A small hopper feeds pelleted concentrate to an 80 mm auger at its foot. You have the rear wall, which also forms the rear half of the auger's trough. 60 a year.

Origin on the auger's axis; y rearward, z up.
- End plates close the hopper at 160 mm to each side.
- The front wall meets yours under the auger at y = 0, with its underside at z = −47.
- Two mounting straps stand behind, with their front faces at y = 47, at heights 325 and 851.
- The lid's underside is at z = 886.

The hopper holds about 55 kg. Pellets must slide to the auger and not lie in corners, where they go mouldy. The auger must not scrape. The joints with the end plates and the front wall have to be tight against dust, and the feed must not touch paint or rust.

Stainless 304 needs no coating, so nothing can flake into the feed. At 2 mm it is stiff enough for 55 kg over a 320 mm width, and welds cleanly to the end plates.

A rolled trough would follow the auger best, but two 45° bends on a press brake come close. From the joint under the auger the sheet runs flat for 23 mm, rises at 45°, and turns upright at y = 47, flat against the straps. The inner faces are 5 mm from the auger below and behind, and 7.5 mm at the slope, so there is no square corner where pellets could stay. The bends have a 2.5 mm inside radius.

The wall ends at z = 884, 2 mm under the lid. It has no holes and no flanges: edges butt against the neighbours and are welded, and the laser cuts one plain rectangle.

CAD program (FreeCAD, mm):

```python
"""Hopper back."""

import FreeCAD as App
import Part
from FreeCAD import Vector

BEND_R = {1.5: 2, 2: 2.5, 3: 4, 4: 5}  # inside radius by sheet thickness
TOP = 1846
HOPPER_W = 320
HOPPER_T = 2
HOPPER_TOP = TOP - 2
TROUGH = 47
TROUGH_FLAT = 23
AUGER_Z = 960


def folded(points, t):
    """The section of a folded sheet: the points run along one face, and the metal lies to their left.

    The points are (y, z), and every bend turns left.
    """
    near = [Vector(0, y, z) for y, z in points]
    lefts = [Vector(1, 0, 0).cross(b - a).normalize() for a, b in zip(near, near[1:])]
    first, last = near[0], near[-1]
    far_first, far_last = first + lefts[0] * t, last + lefts[-1] * t
    outer = BEND_R[t] + t
    sides = []
    for start, end, radius in ((first, last, outer), (far_first, far_last, BEND_R[t])):
        side = []
        for p, a, b in zip(near[1:], lefts, lefts[1:]):
            centre = p + (a + b) * (outer / (1 + a.dot(b)))
            bend_start = centre - a * radius
            bend_middle = centre - (a + b).normalize() * radius
            bend_end = centre - b * radius
            side.append(Part.LineSegment(start, bend_start).toShape())
            side.append(Part.Arc(bend_start, bend_middle, bend_end).toShape())
            start = bend_end
        side.append(Part.LineSegment(start, end).toShape())
        sides.append(side)
    near_side, far_side = sides
    first_end = Part.LineSegment(far_first, first).toShape()
    last_end = Part.LineSegment(last, far_last).toShape()
    return Part.Face(Part.Wire(near_side + [last_end] + far_side[::-1] + [first_end]))


section = folded([(0, -TROUGH), (TROUGH_FLAT, -TROUGH), (TROUGH, -TROUGH_FLAT), (TROUGH, HOPPER_TOP - AUGER_Z)], HOPPER_T)
sheet = section.translated(Vector(-HOPPER_W / 2, 0, 0)).extrude(Vector(HOPPER_W, 0, 0))

result = sheet
Part.show(result)
```
